The 230 V wiring of a parts washer's pump needs an earthed enclosure outside the tank's end wall, safe from splashed degreaser, in a run of 8,000 a year. Its datum is the middle of four M4 studs, 130 mm apart lengthwise and 42 mm in height, whose shoulders hold it 3.5 mm off the wall over a 5 mm foam gasket; it must enclose a gland's 21 mm lock nut, 24 mm to the rear and 14 mm up, and an earth stud 22 mm to the front and 15 mm down. The box's own M4 earth stud is welded inside its outer face, 4 mm to the rear and 10 mm down. A rocker switch for a 22 x 30 mm cut-out, under a boot of 27.4 x 34.4 mm, faces the mechanic in front and the mains cord enters at the rear through an M12 gland, while overhead the tank's rim ends 47 mm up and, from 25 mm out, the shut lid's skirt at 41 mm.

Any seam in this box could let degreaser in, so I draw it in one piece from 0.91 mm sheet: DC01 in its deep-drawing grade, DC04. It is painted, with the earth point masked.

The body is 104 x 60 mm and 50 mm deep. Its top, 30 mm above the datum, passes under the lid's skirt. The 12 mm corners suit the draw and leave a flat 36 mm high on each end, just enough for the 34.4 mm boot. The switch goes in the front end and a 12.3 mm gland hole in the rear one.

The flange is 148 x 88 mm. It is 22 mm wide at the ends, where the studs pass, and 14 mm above and below, so its top edge stays under the rim. The stud shoulders set the gasket's squeeze at 30 %, however hard the nuts are tightened.

A 5 mm hole in the underside is there to drain whatever still gets in. The tank's wall leans out 1.5° toward its top, so the underside falls toward the box's outer face, and I put the hole at that low end, 10 mm from the outer face, where it leaves less than 0.1 mm. At the high end, 10 mm from the flange's face, it would leave a puddle 0.85 mm deep.

The model, in OpenSCAD:

```openscad
/* Switch box, lying on its outer face, z = 0. From the middle of the studs x runs to the front, y up and z toward the
   tank's wall. */

$fn = 96;

THIN = 0.91;
SCREW_HOLE = 4.8;
BOX_L = 104;
BOX_W = 60;
BOX_R = 12;
BOX_D = 50;
BOX_FLANGE = [148, 88, 26];
WEEP = 5;
BOX_STUDS = [130, 42];
ROCKER_CUT = [22, 30];
ROCKER_Z = 26;
GLAND_HOLE = 12.3;

eps = 0.01;
CUT = 2 * (THIN + eps);  // depth of a cutter centred on a sheet's face

function arc(centre, r, from, to, steps = $fn / 4) =
    [for (i = [0:steps])
        let (a = from + (to - from) * i / steps)
        centre + r * [cos(a), sin(a)]];

// One face of the sheet section, t in from its outer face.
function tub_face(corner, depth, flange, radii, t) = concat(
    [[-corner, t]],
    arc([-radii[0] - THIN, radii[0] + THIN], radii[0] + THIN - t, -90, 0),
    arc([radii[1], depth - THIN - radii[1]], radii[1] + t, 180, 90),
    [[flange, depth - THIN + t]]
);

module tub(corner, depth, flange, radii) {
    near = tub_face(corner, depth, flange, radii, 0);
    far = tub_face(corner, depth, flange, radii, THIN);
    polygon(concat(near, [for (i = [len(far) - 1:-1:0]) far[i]]));
}

// A drawn shape: the wall's profile runs round a rounded rectangle and closes on a flat floor.
module pan(length, width, corner) {
    x = length / 2 - corner;
    y = width / 2 - corner;

    for (mx = [0, 1], my = [0, 1])
        mirror([mx, 0, 0]) mirror([0, my, 0])
            translate([x, y, 0])
                rotate_extrude(angle = 90)
                    translate([corner, 0]) children();

    for (m = [0, 1]) {
        mirror([m, 0, 0])
            translate([length / 2, 0, 0])
                rotate([90, 0, 0])
                    linear_extrude(2 * (y + eps), center = true) children();
        mirror([0, m, 0])
            translate([0, width / 2, 0])
                rotate([90, 0, 90])
                    linear_extrude(2 * (x + eps), center = true) children();
    }

    translate([-x - eps, -y - eps, 0])
        cube([2 * (x + eps), 2 * (y + eps), THIN]);
}

module rectangle_rounded(length, width, r) {
    offset(r = r) square([length - 2 * r, width - 2 * r], center = true);
}

difference() {
    intersection() {
        pan(BOX_L, BOX_W, BOX_R)
            tub(BOX_R, BOX_D, (BOX_FLANGE[0] - BOX_L) / 2 + 1, [4, 2]);
        translate([0, 0, -eps])
            linear_extrude(BOX_D + 2 * eps)
                rectangle_rounded(BOX_FLANGE[0], BOX_FLANGE[1], BOX_FLANGE[2]);
    }

    for (x = [-1, 1], y = [-1, 1])
        translate([x * BOX_STUDS[0] / 2, y * BOX_STUDS[1] / 2, BOX_D])
            cylinder(h = CUT, d = SCREW_HOLE, center = true);

    // drain hole in the underside, which falls toward the outer face once the box is on the leaning wall
    translate([0, -BOX_W / 2, 2 * WEEP])
        rotate([90, 0, 0])
            cylinder(h = CUT, d = WEEP, center = true);

    // standard 22 x 30 rocker cut-out
    translate([BOX_L / 2, 0, ROCKER_Z])
        cube([CUT, ROCKER_CUT[1], ROCKER_CUT[0]], center = true);

    translate([-BOX_L / 2, 0, ROCKER_Z])
        rotate([90, 0, 90])
            cylinder(h = CUT, d = GLAND_HOLE, center = true);
}
```
